- Two of these join a lifting table's foot tread to its pump shaft: 2,000 a year.
- Datum: shaft axis, table at 850 mm, pedal up; "out" is away from the table.
- Shaft end: 13 mm square with 1.5 mm corner radii, tilted 12.7°, rising toward the table.
- Tread: 22 mm bar, 186 mm out, 72 mm up, held by an M8 screw through each arm.
- The pump tilts the pedal: tread 27° higher with the table down, 12° lower at the top.
- A fixed 14 mm bar must stop the step after 64° (table down), 44° (850 mm) and 32° (top). From the shaft it then lies 61, 38 and 28 mm inward, and 11, 16 and 14 mm up.
- Frame tube overhead: at 850 mm its underside is 32 mm up, from 33 to 73 mm out; with the table down, 27 mm up, from 10 to 50 mm out.
- Floor: 98 mm below.
- Worst load: a 100 kg person on the stopped tread, all on one arm.

A straight arm would run into the frame tube: 73 mm out, its upper edge would be about 39 mm up, against 32 mm. So the arm dips to an elbow 64 mm out and 46 mm down, then climbs to the tread.

A heel on the other side of the hub meets the stop. As the pump tilts, the contact moves from 61 to 29 mm from the shaft, so the heel is 64 mm long with a straight upper edge.

The heel needs more than structural steel. With the table down, 981 N x 191 / 61 = 3.1 kN acts on it, 45 mm from the hub's edge. That is about 140 Nm on a section of 17 x 6 mm, or 480 MPa. S355 would yield; tempered 42CrMo4 holds.

The arm is laser-cut from 6 mm plate and powder-coated with its square hole plugged: 0.08 mm of powder on each face would leave only 0.04 mm of the 0.2 mm play on the shaft. It is 21 mm wide, with a 32 mm hub around the 13.2 mm square hole. Being flat, one shape serves both sides.

The model, in OpenSCAD:

```openscad
/* Pedal arm, lying flat: the shaft's axis is Z, X points toward the table and Y up. */

$fn = 96;

SKIRT = 64;
LOW = 460;
HEIGHT = 850;
TUBE_H = 60;
BASE_Z = 160;
UPPER_Z = HEIGHT - SKIRT - TUBE_H / 2;
PIN_OFF = 12;  // hinges, pivots and axles lie this far off the middle of their tubes
ARM = 1000;
HINGE_X = -492;
EYE_AT = 352;
EYE_UP = 40;
PIN_Z = BASE_Z - PIN_OFF;
TOP_PIN_Z = UPPER_Z + PIN_OFF;
FOOT_X = -484;
FOOT_OFF = 16;
UNDER_Z = -15;
SHAFT_X = 12;
PLUNGER_OUT = 1.5;
COLLAR_T = 5;
CRANK = 24;
CRANK_REST = -45;  // the crank starts steep, where the tread's lever is shortest
CAM_ROLLER = [8.01, 24, 15];
SQUARE = 13;
PEDAL_W = 21;
PEDAL_T = 6;
PEDAL_HUB = 16;
TREAD_D = 22;
TREAD = [-186, 72];
ELBOW = [-64, -46];
ELBOW_R = 22;
PRESS = 64;
PEDAL_STOP = [40, -34];
PEDAL_STOP_D = 14;
HEEL_L = 64;
HEEL_UP = 4;
eps = 0.01;

// The pump's slope at a table height.
function tilt(height) =
    let (
        a = asin((TOP_PIN_Z + height - HEIGHT - PIN_Z) / ARM),
        dx = HINGE_X - FOOT_X + EYE_AT * cos(a) + EYE_UP * sin(a),
        dz = (ARM - EYE_AT) * sin(a) + EYE_UP * cos(a),
        length = sqrt(dx * dx + dz * dz - FOOT_OFF * FOOT_OFF)
    )
    atan2(dz, dx) + atan2(FOOT_OFF, length);

function polar(r, a) = r * [cos(a), sin(a)];
function turn(v, a) = [v[0] * cos(a) - v[1] * sin(a), v[0] * sin(a) + v[1] * cos(a)];

TILT = tilt(HEIGHT);
PUMP_STROKE = round(10 * CRANK * (sin(CRANK_REST + PRESS) - sin(CRANK_REST))) / 10;
BARREL_Z = UNDER_Z - COLLAR_T;
PLUNGER_Z = BARREL_Z - PLUNGER_OUT - PUMP_STROKE;
SHAFT_Z = round(100 * (PLUNGER_Z - CAM_ROLLER[1] / 2 - CRANK * sin(CRANK_REST))) / 100;
TO_STOP = turn(PEDAL_STOP, 90 - tilt(LOW)) - [FOOT_OFF + SHAFT_X, SHAFT_Z];  // from the shaft, when low
HEEL = atan2(TO_STOP[1], TO_STOP[0]) - asin((HEEL_UP + PEDAL_STOP_D / 2) / norm(TO_STOP))
    - PRESS + TILT - 90;

// Directions from the elbow to the hub and to the tread, and the centre of its bend.
TO_HUB = atan2(-ELBOW[1], -ELBOW[0]);
TO_TREAD = atan2(TREAD[1] - ELBOW[1], TREAD[0] - ELBOW[0]);
BEND = ELBOW + polar(ELBOW_R / sin((TO_TREAD - TO_HUB) / 2), (TO_HUB + TO_TREAD) / 2);

// One edge of the bent bar, from hub to tread, with radius r at the elbow.
function edge(r, steps = 32) =
    let (from = TO_HUB - 90, to = TO_TREAD - 270)
    concat(
        [polar(r - ELBOW_R, from)],
        [for (i = [0:steps]) BEND + polar(r, from + (to - from) * i / steps)],
        [TREAD + polar(r - ELBOW_R, to)]
    );

module bar() {
    outer = edge(ELBOW_R + PEDAL_W / 2);
    inner = edge(ELBOW_R - PEDAL_W / 2);
    polygon(concat(outer, [for (i = [len(inner) - 1:-1:0]) inner[i]]));
}

module outline() {
    bar();
    circle(PEDAL_HUB);
    rotate(HEEL)  // the heel rises against the stop
        polygon([
            [0, HEEL_UP], [0, 1 - PEDAL_HUB], [HEEL_L - 4, -8],
            [HEEL_L, -4], [HEEL_L, HEEL_UP]
        ]);
    translate(TREAD) circle(TREAD_D / 2 + 1);
}

difference() {
    linear_extrude(PEDAL_T) outline();

    translate([TREAD[0], TREAD[1], -eps])
        cylinder(d = 9, h = PEDAL_T + 2 * eps);

    translate([0, 0, -eps])
        linear_extrude(PEDAL_T + 2 * eps)
            rotate(TILT + CRANK_REST)
                offset(r = 1) square(SQUARE + 0.2 - 2, center = true);
}
```
